Two identical cross plates stand 112.5 mm apart between the lower frame rails of a 250 kg outdoor patrol robot, and hold the front wishbones between them. Design the plate. Heights are from the ground, widths from the robot's middle. The mild steel rails have their inner faces at ±125 mm, from 282 to 342 mm high. Wishbone pins of 12 mm pass both plates at ±70 mm, 240 and 385 mm high, and a kerb knock puts 4.3 kN into one of them, shared by the two plates. The rear plate also carries the steering gear on four M8 screws, at −42 and +14 mm, 229.75 and 255.75 mm high, with up to 2.7 kN sideways. A 10 mm hexagon key must reach a plug behind the plate at +40 mm, 238.75 mm high. It gets wet; we need 120 a year.

Everything here lies in one plane, so the part is a flat plate: 7.94 mm S235, laser-cut and welded to the rails over their full 60 mm height. A pin then presses on its hole with 2,150 / (12 × 7.94) = 23 MPa, which is little for mild steel.

The outline is 250 mm wide at the rails and tapers to 184 mm at top and bottom. That leaves 16 mm of steel above the upper pivot holes and below the lower ones, once they are reamed. A 90 mm square window with 20 mm corners sits between the pivots and saves about 0.5 kg.

Welding pulls plates out of line, so the pivots are reamed through both plates together afterwards, and are masked when the frame is powder-coated. Holes cut at the finished 12 mm would leave the reamer nothing to cut, so the laser cuts these four at 11 mm, as the model has them; they are then drilled out and reamed to 12 mm in the welded frame. The steering screws get 9 mm clearance holes. The key hole is 14 mm, as a 10 mm hexagon measures 11.5 mm over its corners. Both plates carry all the holes, so there is only one part to cut and stock.

The model, in FreeCAD:

```python
"""Bulkhead. It carries all four wishbone pivots, and the steering gear."""

import FreeCAD as App
import Part
from FreeCAD import Vector

SIDES = (1, -1)
TYRE_R = 250
AXLE_Z = TYRE_R
T8 = 7.94
CLEAR = {2: 2.4, 3: 3.4, 4: 4.5, 5: 5.5, 6: 6.6, 8: 9, 10: 11, 12: 13}  # clearance holes


def both_sides(half):
    """A whole outline from its +x half."""
    return [*half, *[(-x, y) for x, y in half[::-1] if x]]


TUBE = 40
RAIL_H = 60
RAIL_X = 145
LOWER_Z = 312
LOWER_TOP = LOWER_Z + RAIL_H / 2
RAIL_IN = RAIL_X - TUBE / 2
PIN = 12
PIVOT_CUT = PIN - 1  # by laser; drilled out and reamed to PIN in the welded frame
ARM_IN = 70
ARM_Z = (240, 385)
BUSH_GAP = 1.25
BOSS_HALF = 35
EAR_IN = BOSS_HALF + BUSH_GAP
BALL_RISE = 25
RACK_Z = AXLE_Z - EAR_IN + BALL_RISE
PINION_X = 40
GEAR_BOLTS = [(x, RACK_Z + z) for x in (-42, 14) for z in (-9, 17)]

outline = both_sides([(92, ARM_Z[0] - 22), (RAIL_IN, LOWER_TOP - RAIL_H), (RAIL_IN, LOWER_TOP), (92, ARM_Z[1] + 22)])
points = [Vector(x, y, 0) for x, y in outline]
plate = Part.Face(Part.makePolygon(points + points[:1])).extrude(Vector(0, 0, T8))

window = Part.makeBox(90, 90, T8, Vector(-45, 335 - 45, 0))
window = window.makeFillet(20, [e for e in window.Edges if abs(e.Length - T8) < 1e-6])

cuts = [window]
for s in SIDES:
    for z in ARM_Z:
        cuts.append(Part.makeCylinder(PIVOT_CUT / 2, T8, Vector(s * ARM_IN, z, 0)))
for x, z in GEAR_BOLTS:
    cuts.append(Part.makeCylinder(CLEAR[8] / 2, T8, Vector(x, z, 0)))
cuts.append(Part.makeCylinder(7, T8, Vector(PINION_X, RACK_Z, 0)))  # for the key of the plug behind the plate

result = plate.cut(cuts)
Part.show(result)
```
